Cooling water leaves an electron gun inside a vacuum chamber, and this pipe takes it to the chamber's floor. Any leak spoils the vacuum, so there may be no joint along the way. We need 20 a year.

Start at the floor of a bronze socket, 6.4 mm across and about 7.5 mm deep, which faces along +y. Between y = 23 and y = 53 the pipe passes through a copper block with a 6.4 mm hole, which is brazed to it to collect heat. The way ends at y = 167, z = −31, pointing straight down in a floor fitting for quarter-inch (6.35 mm) tube; the fitting grips the last 12 mm with a ferrule and needs them straight and round.

Flow is 6 l/min at up to 3 bar and about 35 °C.

One length of 6.35 mm tube with a single bend meets every point without a joint along the way. Only its two ends are joined in the vacuum: by the braze in the bronze socket and by the ferrule at the floor.

The bend's radius is settled by the fitting. The downward leg is only 31 mm long. With a 15 mm radius, 16 mm stay straight, enough for the 12 mm grip; a 20 mm radius would leave 11 mm and spoil the ferrule's seat. The level leg keeps 152 mm straight, so the copper block slides on freely and is brazed well away from the bend.

A 0.9 mm wall leaves a bore of 4.55 mm. At 6 l/min the water runs at 0.0001 / 0.0000163 = 6 m/s. Copper would wear at that speed; stainless 304 stands it, and can still be brazed to bronze and copper. The loss along the pipe is about 0.2 bar of the 3 bar available. Pressure stress is near 1 MPa, so the wall is chosen for bending and for the ferrule.

CAD program (FreeCAD, mm):

```python
"""Gun return tube."""

import FreeCAD as App
import Part
from FreeCAD import Vector

ORIGIN = Vector(0, 0, 0)
TABLE_Z = 774
END_T = 25
FLOOR_Z = TABLE_Z + END_T
GRID = 102
WATER_PORT = (0, 2 * GRID)
HEARTH_Y = 24
UNION_SOCKET_Y = 13
WATER_WAYS = [(-8, 851), (8, 835)]


def bent_rod(d, points, r):
    """A round rod through three points, with a square bend of radius r at the second."""
    start, corner, end = points
    run_in = corner - start
    run_out = end - corner
    along = Vector(run_in).normalize()
    away = Vector(run_out).normalize()
    to_bend = along * (run_in.Length - r)
    centre = start + to_bend + away * r
    axis = along.cross(away)

    section = Part.Face(Part.Wire(Part.makeCircle(d / 2, start, along)))
    bend_section = section.translated(to_bend)
    end_section = bend_section.rotated(centre, axis, 90)

    first = section.extrude(to_bend)
    bend = bend_section.revolve(centre, axis, 90)
    last = end_section.extrude(away * (run_out.Length - r))
    return first.fuse([bend, last]).removeSplitter()


def bent_tube(d, wall, points, r):
    return bent_rod(d, points, r).cut(bent_rod(d - 2 * wall, points, r))


def gun_water_tube(z):
    """Across, wall, way and radius of a tube whose bronze socket lies at the height z above the room's floor; the way starts from the socket's floor."""
    reach = WATER_PORT[1] - HEARTH_Y - UNION_SOCKET_Y
    return 6.35, 0.9, [ORIGIN, Vector(0, reach, 0), Vector(0, reach, FLOOR_Z + 5 - z)], 15


def make_gun_return_tube():
    return bent_tube(*gun_water_tube(WATER_WAYS[1][1])).removeSplitter()


result = make_gun_return_tube()
Part.show(result)
```
